This is the rear half of a three-pole circuit breaker's case, 76.2 mm wide and 130 mm high. It locates and insulates everything inside. Depths are from the mounting plate, heights from the lower end, widths from the middle.

- Three pole cassettes, 19 mm wide at 25.4 mm pitch, fill heights 17.5 to 112.5. Their backs lie at depth 2.5. A 25 kA arc pushes their sides out near heights 50 and 108.5, and its gas leaves at both ends.
- Between heights 56 and 90, steel side plates reach back between the cassettes.
- Bars 17 mm wide enter both ends at depth 24.5, over nut keepers 16.6 mm wide.
- The cover's edge lies at depth 54 between heights 7.5 and 46, 30.8 up to 113.8, and 44.3 beyond. Its 2.9 mm screws: ±12.7, heights 13.4 and 97.
- M4 mounting screws: ±12.7, heights 7.75 and 122.25.
- The trip bar's return spring, 4 mm outside and 3.2 mm inside, stands at +12.7, height 35, with its back end at depth 43.
- Phase barriers slide into both ends, between the poles and at the sides. A terminal shield hooks into each end.
- The accessories' wires run back along both sides, between heights 90 and 105.

We need 200,000 a year.

The base has to hold three live cassettes apart, back them against arc pressure and let their gas out. I chose injection-moulded PA6-GF30 V0: one shot forms bays, ribs and bosses, and the volume pays for the tool.

- **Walls:** 2 mm at the sides, but 1.1 mm behind the wire channels, and a 2.5 mm floor, on which the cassettes rest.
- **Bays:** up to 17.8 mm wide at the front. With 0.5° of draft, 17.3 mm is left at depth 24.5 for a 17 mm bar.
- **Between poles:** walls 2.8 mm thick at the root. They stop between heights 55 and 91, where the side plates pass.
- **Ribs:** 6.2 mm wide at the root, in the 6.4 mm gaps between cassettes, at heights 50 and 108.5. With draft, a cassette's side moves at most 0.4 mm before a rib backs it.
- **Vents:** four slots of 2.6 × 3.2 mm, joined along the back, at each end of each pole. They lie across the pull, so each end needs a slide.
- **Screws:** 2.5 mm pilot holes, 12 mm deep. Coring from the back keeps the plastic round them from getting thick.

The part in build123d (millimetres):

```python
"""Base."""

from math import radians, tan
from build123d import *

CUT, BOTH, DRAFT = Mode.SUBTRACT, (-1, 1), 0.5
PITCH = 25.4
HEIGHT = 130
WALL = 2
FLOOR = 2.5
HALF, MIDDLE = 1.5 * PITCH, HEIGHT / 2
GAPS = (-PITCH / 2, PITCH / 2)
BAY, BAY_HALF, BAY_SILL = 17.5, 8.9, 20  # terminal bays, for bars to 17 wide
TOP = HEIGHT - BAY
ENDS = (Location(), Location((0, HEIGHT), 180))
SEAM_END = 44.3
SEAM_LOW = 30.8
SEAM_HIGH = 54
SEAM = [(SEAM_END, -30), (SEAM_END, 7.4), (SEAM_HIGH, 7.6), (SEAM_HIGH, 45.8), (SEAM_LOW, 46.2), (SEAM_LOW, 113.6),
        (SEAM_END, 113.9), (SEAM_END, HEIGHT + 30)]
RECESS, RECESS_DEEP = (90, 105), 1.5  # channel in each side, for the accessories' wires
SLOT_NECK, SLOT_HEAD, SLOT_LIP, SLOT_DEEP = 2, 4.8, 1.8, 3.4  # T-slots for phase barriers; their lips taper with the draft
NOTCH_HALF, NOTCH_DEEP, NOTCH_HIGH, LIP_HALF, LIP_T = 9, 3.2, 4.3, 6.25, 1.2  # in the base's ends, for a terminal shield
VENT_COUNT, VENT_PITCH, VENT_WIDE, VENT_SPAN = 4, 3.6, 2.6, (6.5, 9.7)
SIDE_VENT_X, SIDE_VENT_SPAN, TOOTH, TOOTH_COUNT = (7.4, 8.2), (7.5, 13.5), 1.2, 3
MOUNT_Z = 7.75
MOUNT_D = 4.5
CASE_SCREW_LOW = 13.4
CASE_SCREW_HIGH = 97  # under the accessory cover
SHELL = 9.5
PARTITION = (35.5, 38)
BAR = Vector(52, 28)
BAR_SPRING = 7
ARM_T = 3
RETURN_SPRING = (0.4, 4, 7.5)


def outline(points, r=0):
    """A polygon with rounded corners. A corner is a point, or (point, its own radius)."""
    corners = [(p, r) if isinstance(p, Vector) or isinstance(p[0], (int, float)) else p for p in points]
    with BuildSketch() as s:
        Polygon(*[Vector(p) for p, _ in corners], align=None)
        for p, radius in corners:
            if radius:
                fillet(s.vertices().sort_by_distance(Vector(p))[0], radius)
    return s.face() if s.face().normal_at().Z > 0 else -s.face()


def drafted(face, z, mode=Mode.ADD, draft=DRAFT):
    """Extrudes a face from z[0] to z[1], narrowing by the draft."""
    solid = Solid.extrude(face, (0, 0, abs(z[1] - z[0])))
    solid = solid.draft(solid.faces().sort_by(Axis.Z)[1:-1], Plane.XY, draft)
    add(Pos(Z=z[0]) * (solid if z[1] > z[0] else solid.mirror(Plane.XY)), mode=mode)


def block(x, y, z, mode=Mode.ADD, r=0):
    (x0, x1), (y0, y1) = sorted(x), sorted(y)
    drafted(outline([(x0, y0), (x1, y0), (x1, y1), (x0, y1)], r), z, mode)


def peg(at, d, z, mode=Mode.ADD, draft=DRAFT):
    high = z[1] - z[0]
    add(Solid.make_cone(d / 2, d / 2 - abs(high) * tan(radians(draft)), abs(high),
                        Plane(Vector(at) + (0, 0, z[0]), z_dir=(0, 0, high))), mode=mode)


def box(x, y, z, mode=Mode.ADD):
    low, high = zip(sorted(x), sorted(y), sorted(z))
    add(Pos(low) * Solid.make_box(*(Vector(high) - Vector(low))), mode=mode)


def across(face, half, mode=Mode.ADD):
    """Extrudes a (depth, height) profile to both sides of a piece that is seen from the front."""
    add(Solid.extrude(Plane.ZY.offset(half) * face, (2 * half, 0, 0)), mode=mode)


def pm(half, centre=0):
    return centre - half, centre + half


def behind_seam(play=0):
    with BuildSketch() as s, Locations((0, -play), (0, play)):
        add(outline([(-30, -30), *SEAM, (-30, HEIGHT + 30)]))
    return s.face()


def case_plan():
    with BuildSketch() as s:
        Rectangle(2 * HALF, HEIGHT, align=(Align.CENTER, Align.MIN))
        with Locations(*[(side * HALF, sum(RECESS) / 2) for side in BOTH]):
            Rectangle(2 * RECESS_DEEP, RECESS[1] - RECESS[0], mode=CUT)
        with Locations(*ENDS), GridLocations(PITCH, 0, 4, 1):
            Rectangle(SLOT_NECK, 2 * SLOT_DEEP, mode=CUT)
            with Locations((0, (SLOT_LIP + SLOT_DEEP) / 2)):
                Rectangle(SLOT_HEAD, SLOT_DEEP - SLOT_LIP, mode=CUT)
    return s.face()


def room_plan(low):
    with BuildSketch() as s:
        with Locations((0, MIDDLE)):
            Rectangle(2 * (HALF - WALL), HEIGHT - 2 * low)
        with Locations(*[(side * HALF, sum(RECESS) / 2) for side in BOTH]):
            Rectangle(2 * RECESS_DEEP + 2.2, RECESS[1] - RECESS[0] + 3, mode=CUT)
    return s.face()


def base_hollow():
    with BuildPart() as p:
        drafted(room_plan(BAY - 0.6), (SEAM_HIGH, FLOOR))
        with Locations(*ENDS), GridLocations(PITCH, 0, 3, 1):
            block(pm(BAY_HALF), (WALL, BAY + 1), (SEAM_HIGH, FLOOR))
            block(pm(BAY_HALF), (-2, BAY), (SEAM_HIGH, BAY_SILL))
            block(pm(BAY_HALF), (1, NOTCH_DEEP + 1.6), (0, NOTCH_HIGH + 1.5), CUT)
        for x in GAPS:  # walls between the poles, screw bosses and the seat of the trip bar's spring
            block(pm(1.4, x), (BAY - 2, PARTITION[1]), (0, 40), CUT)
            block(pm(1.4, x), (91, TOP + 2), (0, SEAM_LOW), CUT)
            block(pm(1.4, x), (37, 55), (0, SEAM_LOW), CUT)
            peg((x, CASE_SCREW_HIGH), 6.2, (FLOOR, SEAM_LOW), CUT)
            peg((x, BAR.Y + BAR_SPRING), 5, (0, BAR.X - ARM_T / 2 - RETURN_SPRING[2]), CUT)
            peg((x, CASE_SCREW_HIGH), 2.5, (SEAM_LOW, SEAM_LOW - 12))
        peg((GAPS[1], BAR.Y + BAR_SPRING), 2.8, (40, 45), CUT)
        with Locations((0, 50), (0, 108.5)), GridLocations(PITCH, 0, 4, 1):  # ribs that back the arc chambers' walls
            block(pm(PITCH / 2 - SHELL - 0.1), pm(0.8), (0, SEAM_LOW - 1), CUT)
    return p.part


def mounting_holes():
    """In the walls between the bays: mounting holes (halves at the sides), screw holes and coring."""
    with BuildPart() as p:
        with Locations(*ENDS):
            with GridLocations(PITCH, 0, 4, 1):
                peg((0, MOUNT_Z), MOUNT_D + 1, (SEAM_HIGH, 0))
            with GridLocations(2 * HALF, 0, 2, 1):
                peg((0, MOUNT_Z), 6, (SEAM_HIGH, 13.2))
        for x in GAPS:
            peg((x, CASE_SCREW_LOW), 2.5, (SEAM_HIGH, SEAM_HIGH - 12))
            block(pm(2.2, x), (115, 118.6), (SEAM_END, 29), r=0.8)
    return p.part


with BuildPart() as p:
    drafted(case_plan(), (SEAM_HIGH, 0))
    across(behind_seam(), HALF + 1, Mode.INTERSECT)
    add(base_hollow(), mode=CUT)
    add(mounting_holes(), mode=CUT)
    for x in GAPS:  # coring from the back
        peg((x, 13.6), 4.8, (0, 40), CUT)
        peg((x, HEIGHT - 13.6), 4.8, (0, 27), CUT)
        peg((x, CASE_SCREW_HIGH), 3.6, (0, 17), CUT)
    with Locations(*ENDS), GridLocations(PITCH, 0, 3, 1):
        box(pm(NOTCH_HALF), (0, NOTCH_DEEP), (LIP_T, NOTCH_HIGH), CUT)
        box(pm(VENT_PITCH * (VENT_COUNT - 1) / 2), (0, WALL + 1), (VENT_SPAN[0], VENT_SPAN[0] + 1.1), CUT)  # gas vents
        with GridLocations(VENT_PITCH, 0, VENT_COUNT, 1):
            box(pm(VENT_WIDE / 2), (0, WALL + 1), VENT_SPAN, CUT)
        for s in BOTH:
            box((s * LIP_HALF, s * NOTCH_HALF), (0, NOTCH_DEEP), (0, LIP_T), CUT)
            box([s * x for x in SIDE_VENT_X], (0, WALL - 0.5), SIDE_VENT_SPAN, CUT)  # toothed slits
            with Locations(*[(0, 0, SIDE_VENT_SPAN[0] + 2 * TOOTH * i) for i in range(TOOTH_COUNT)]):
                box((s * SIDE_VENT_X[0], s * NOTCH_HALF), (0, WALL - 0.5), (0, TOOTH), CUT)

result = p.part
```
